Turning a motor's drive through a right angle, this gear gives 3:1 from the motor's pinion and drives the next wheel at 2:1, at 3,200 rpm and up to 7 mN m, greased. Heights count from its back face, drawn 0.05 mm above the 4.8 mm boss on which it runs, round a fixed 2 mm steel pin: the acetal pinion (10 teeth, module 0.5, 20°, tip radius 3.05) has its axis 4.4 mm up, square to the pin, and its teeth lie 5.45 to 9.45 mm from the pin; the acetal wheel (30 teeth, same module and angle, profile shift -0.2) stands 11.25 mm away, from 3.2 to 5.8 up; another gear on the pin begins at 7.9, and a post of 2.45 mm radius stands 11.25 mm away beside the back. Yearly need: 40,000.

Both mates are acetal, so this one is PA6, which avoids like plastics rubbing. It is injection moulded in one piece, disc and pinion together.

A ratio of 3:1 asks for 30 face teeth. They lie between 7.35 and 8.2 mm radius, where the motor pinion reaches, on a disc of 8.3 mm radius that clears the neighbouring post by 0.5 mm. Each tooth is 1.15 mm high and changes its section along the radius, since the rack that rolls with the pinion changes there. The disc is 1.2 mm thick and leaves 0.15 mm under the pinion's tips as drawn, 0.2 mm once the gear is seated. The tooth force presses the gear onto its boss, which sets the depth of mesh.

The centre distance of 11.25 mm leaves 15 teeth for the spur pinion. It ends 6.1 mm up, just past the mating wheel. A 3.8 mm collar continues to 7.75 mm and keeps 0.15 mm of play to the next gear as drawn, 0.2 mm once seated. The bore is 2.1 mm with a lead-in.

The part in CadQuery (millimetres):

```python
"""Crown gear."""

import cadquery as cq
from math import acos, cos, pi, radians, sin, tan

PIN_PLAY = 0.1
MODULE, PRESSURE_ANGLE, TOOTH_THINNING, ROOT_ARC_H = 0.5, 20, 0.05, 0.2
MOTOR_PINION = dict(teeth=10, shift=0.25, addendum=0.85, dedendum=1.7)  # deep roots, for the crown gear's end play
SMALL = dict(teeth=15, shift=0.2)
CROWN_TEETH, CROWN_RADII = 30, (7.35, 7.7, 8.2)
CROWN_DISC_R, CROWN_DISC_T, CROWN_TOOTH_H, CROWN_PINION_H = 8.3, 1.2, 1.15, 6.1
CROWN_Z = -4.4
THIRD_Z = 3.5
COLLAR_D = 3.8
END_PLAY = 0.15
PIN_D = 2
LEAD_IN = 0.3


def polar(radius, angle):
    return radius * cos(angle), radius * sin(angle)


def half_tooth(radius, teeth, shift, angle=PRESSURE_ANGLE, **_):
    """Half the angle that an involute tooth takes up at this radius."""
    alpha = radians(angle)
    at = acos(min(1, MODULE * teeth / 2 * cos(alpha) / radius))
    thickness = MODULE * (pi / 2 + 2 * shift * tan(alpha)) - TOOTH_THINNING
    return thickness / (MODULE * teeth) + tan(alpha) - alpha - tan(at) + at


def gear_outline(teeth, shift, addendum=1, dedendum=1.25, angle=PRESSURE_ANGLE):
    """A spur gear with fully rounded roots and one tooth on +x. Addendum and dedendum are in modules."""
    root_r, tip_r = MODULE * (teeth / 2 + shift - dedendum), MODULE * (teeth / 2 + shift + addendum)
    arc_r = root_r + ROOT_ARC_H
    foot_r = max(arc_r, MODULE * teeth / 2 * cos(radians(angle)))
    foot, middle, tip = [(r, half_tooth(r, teeth, shift, angle)) for r in (foot_r, (foot_r + tip_r) / 2, tip_r)]
    pitch, root_half = 2 * pi / teeth, foot[1]
    outline = cq.Workplane("XY").moveTo(*polar(arc_r, -root_half))
    for mid in (k * pitch for k in range(teeth)):
        if foot_r > arc_r:
            outline = outline.lineTo(*polar(foot_r, mid - root_half))
        outline = (
            outline.threePointArc(polar(middle[0], mid - middle[1]), polar(tip_r, mid - tip[1]))
            .lineTo(*polar(tip_r, mid + tip[1]))
            .threePointArc(polar(middle[0], mid + middle[1]), polar(foot_r, mid + root_half))
        )
        if foot_r > arc_r:
            outline = outline.lineTo(*polar(arc_r, mid + root_half))
        outline = outline.threePointArc(polar(root_r, mid + pitch / 2), polar(arc_r, mid + pitch - root_half))
    return outline.close()


def crown_section(radius):
    """A crown tooth at this radius: the rack that rolls on the motor pinion there."""
    rolling_r = radius * MOTOR_PINION["teeth"] / CROWN_TEETH
    slope = tan(acos(MODULE * MOTOR_PINION["teeth"] / 2 * cos(radians(PRESSURE_ANGLE)) / rolling_r))
    half = pi * radius / CROWN_TEETH - rolling_r * half_tooth(rolling_r, **MOTOR_PINION) - TOOTH_THINNING
    foot, tip = [(half - (CROWN_Z + z + rolling_r) * slope, z) for z in (CROWN_DISC_T, CROWN_DISC_T + CROWN_TOOTH_H)]
    points = [foot, tip, (-tip[0], tip[1]), (-foot[0], foot[1])]
    return cq.Wire.makePolygon([cq.Vector(radius, y, z) for y, z in points], close=True)


height = THIRD_Z - CROWN_Z - END_PLAY
tooth = cq.Solid.makeLoft([crown_section(radius) for radius in CROWN_RADII], True)
teeth = cq.Workplane("XY").polarArray(0, 0, 360, CROWN_TEETH).eachpoint(lambda loc: tooth.moved(loc))
gear = (
    cq.Workplane("XY")
    .circle(CROWN_DISC_R)
    .extrude(CROWN_DISC_T)
    .union(teeth)
    .union(gear_outline(**SMALL).extrude(CROWN_PINION_H))
    .union(cq.Workplane("XY").circle(COLLAR_D / 2).extrude(height))
)

# the bore, with a lead-in at the end that meets the pin first
gear = gear.faces(">Z").workplane(origin=(0, 0, height)).hole(PIN_D + PIN_PLAY)
gear = gear.faces(">Z").edges(cq.selectors.RadiusNthSelector(0)).chamfer(LEAD_IN)

result = gear
```
